Design one half of the two-part clamp that holds an arm of a heavy-lift drone in its centre frame. The arm is an aluminium tube, 50 mm outside with a 2.5 mm wall, lying midway between two flat plates 60 mm apart; it starts 120 mm from the craft's centre, and the clamp may take up 150 mm of its length and 80 mm of width. Two rotors lift the arm with 686 N at 1,295 mm from the craft's centre, and if one of them stops, the tube is also twisted with 184 N·m; the lower half must hold the tube before the upper plate goes on, and we need 960 halves a year for outdoor use.

Both halves are the same piece, turned over, so there is one program for 960 a year. It is milled from 6061-T6 and anodised.

About the socket's middle the arm's moment is 686 N × 1.105 m = 758 N·m. I grip the tube at two ends, 34 mm long and 106 mm apart between centres, so the moment puts 7.2 kN on each. The middle carries little and is cut to a web 26 mm wide.

Four M6 holes beside the bore squeeze the halves through the plates. The split face is 0.2 mm short, so the halves close on the tube before they meet. A fifth bolt goes through the tube and can take the twist alone, at 184 / 0.0475 = 3.9 kN a side. All five holes are 6.2 mm, close enough to share the load.

M4 threads and counterbores on opposite diagonals meet when a half is turned over. Their screws hold the tube until the deck is on.

The model, in CadQuery:

```python
"""Root socket. One half of the split socket that grips a root tube between the plates.

Drawn as the lower half. The origin is on the tube's axis at the socket's middle, 190 mm from the craft's centre; x runs along the arm and z up.
"""

import cadquery as cq

PITCH = {3: 0.5, 4: 0.7, 5: 0.8, 6: 1, 8: 1.25}  # ISO metric coarse
ROOT_D = 50
DECK_GAP = 60
SOCKET_L, SOCKET_W, SOCKET_WAIST, SOCKET_END, SOCKET_SPLIT = 140, 76, 26, 34, 0.2
SOCKET_BOLTS = [(x, y) for x in (-56, 56) for y in (-31, 31)] + [(0, 0)]
SOCKET_HOLE = 6.2  # close on the M6 bolts, which carry the arm's moment into the plates as shear
TIE_X, TIE_Y, TIE_HOLE, TIE_SEAT_D, TIE_SEAT_DEPTH, TIE_THREAD = 44, 31, 4.2, 8, 19, 11  # M4 screws that hold each half until the deck is bolted on
TIE_THREADS, TIE_SEATS = ([(s * TIE_X, s * t * TIE_Y) for s in (-1, 1)] for t in (1, -1))

TOP = cq.Workplane("XY", origin=(0, 0, -SOCKET_SPLIT))
BOTTOM = cq.Workplane("XY", origin=(0, 0, -DECK_GAP / 2))


def tapped(body, plane, points, d, depth, way):
    """Blind threads from the plane, up (way 1) or down (way -1), with their core holes three pitches deeper."""
    return (
        body.copyWorkplane(plane)
        .pushPoints(points)
        .circle(d / 2)
        .cutBlind(way * depth)
        .pushPoints(points)
        .circle((d - PITCH[d]) / 2)
        .cutBlind(way * (depth + 3 * PITCH[d]))
    )


def root_socket_blank():
    height = DECK_GAP / 2 - SOCKET_SPLIT
    end_x = (SOCKET_L - SOCKET_END) / 2
    waist = BOTTOM.rect(SOCKET_L, SOCKET_WAIST).extrude(height)
    ends = BOTTOM.pushPoints([(-end_x, 0), (end_x, 0)]).rect(SOCKET_END, SOCKET_W).extrude(height)
    blank = waist.union(ends)
    blank = blank.edges("|Z").filter(lambda e: abs(e.Center().y) > SOCKET_WAIST / 2 + 1).fillet(1.5)
    return blank.edges("|Z").filter(lambda e: abs(e.Center().y) < SOCKET_WAIST / 2 + 0.1).fillet(7.4)


half = root_socket_blank().cut(cq.Workplane("YZ").circle(ROOT_D / 2).extrude(SOCKET_L / 2, both=True))
half = (
    half.copyWorkplane(BOTTOM)
    .pushPoints(SOCKET_BOLTS)
    .circle(SOCKET_HOLE / 2)
    .cutThruAll()
    .pushPoints(TIE_SEATS)
    .circle(TIE_HOLE / 2)
    .cutThruAll()
    .pushPoints(TIE_SEATS)
    .circle(TIE_SEAT_D / 2)
    .cutBlind(TIE_SEAT_DEPTH)
)
half = tapped(half, TOP, TIE_THREADS, 4, TIE_THREAD, -1)
half = tapped(half, BOTTOM, TIE_THREADS, 4, TIE_THREAD, 1)

result = half
```
